A clevis on a show robot turns on two ball bearings in the top of a fixed post. The upper bearing lies open to floor dust. Design the ring that covers it and carries the clevis.

Heights are from the bearing's top face, on its axis:
- The inner ring turns with the clevis. It is 20 mm in the bore and 23.8 mm outside.
- The outer ring stands still, 32 mm outside.
- The post's bore around it is 31.98 mm, and its rim ends at 1.2 mm.
- The clevis's flat underside must come to rest at 1.5 mm. Its spigot, 19.99 mm across, passes through.

Up to 60 N presses along the axis. The ring turns back and forth with each stride and may touch nothing that stands still. Forty a year.

Only the inner ring may be touched, so the underside has a raised land 23.5 mm across and 0.4 mm high. Everything outside it floats 0.4 mm above the bearing's fixed ring.

The cover itself is 31 mm across. In the 31.98 mm bore that leaves a gap of 0.49 mm all round, narrow enough to keep out coarse grit and wide enough not to rub. It isn't a seal.

Total thickness is the 1.5 mm that the clevis needs, which leaves 1.1 mm in the rim. The bore is 20.1 mm, so it slips over the spigot. The load hardly matters: 60 N on a land of 116 mm² is 0.5 MPa. Aluminium 6061 is enough, and I turn the ring with bore and land in line.

The model, in build123d:

```python
"""Post shield."""

from build123d import *

POST_BORE = 28.5
BEARING_OD = 32
BEARING_T = 7
BEARING_LAND = 23.5
SNAP_RING_T = 1
SPACER_BORE = 20.1  # of the rings that lie against the bearings' inner rings
SPIGOT_SEAT_L = 21.5
SHIELD_D = 31
SHIELD_T = 1.5
SHIELD_LAND = 0.4
POST_SLEEVE_L = SPIGOT_SEAT_L - SHIELD_T - 2 * BEARING_T


def section(points):
    """Half section of a turned piece from (diameter, z); a third number is the radius of the arc that ends there."""
    with BuildSketch(Plane.XZ) as half:
        with BuildLine():
            for a, b in zip(points, points[1:] + points[:1]):
                if len(b) == 3:
                    RadiusArc((a[0] / 2, a[1]), (b[0] / 2, b[1]), b[2])
                else:
                    Line((a[0] / 2, a[1]), (b[0] / 2, b[1]))
        make_face()
    return half.sketch


RINGS = {"spacer": (SPACER_BORE, [(BEARING_LAND, 0), (BEARING_LAND, SNAP_RING_T)]),
         "sleeve": (POST_BORE, [(BEARING_OD - 0.1, 0), (BEARING_OD - 0.1, POST_SLEEVE_L)]),
         "shield": (SPACER_BORE, [(BEARING_LAND, 0), (BEARING_LAND, SHIELD_LAND), (SHIELD_D, SHIELD_LAND), (SHIELD_D, SHIELD_T)])}
kind = "shield"

bore, outside = RINGS[kind]
with BuildPart() as ring:
    revolve(section([(bore, 0), *outside, (bore, outside[-1][1])]), Axis.Z)

result = ring.part
```
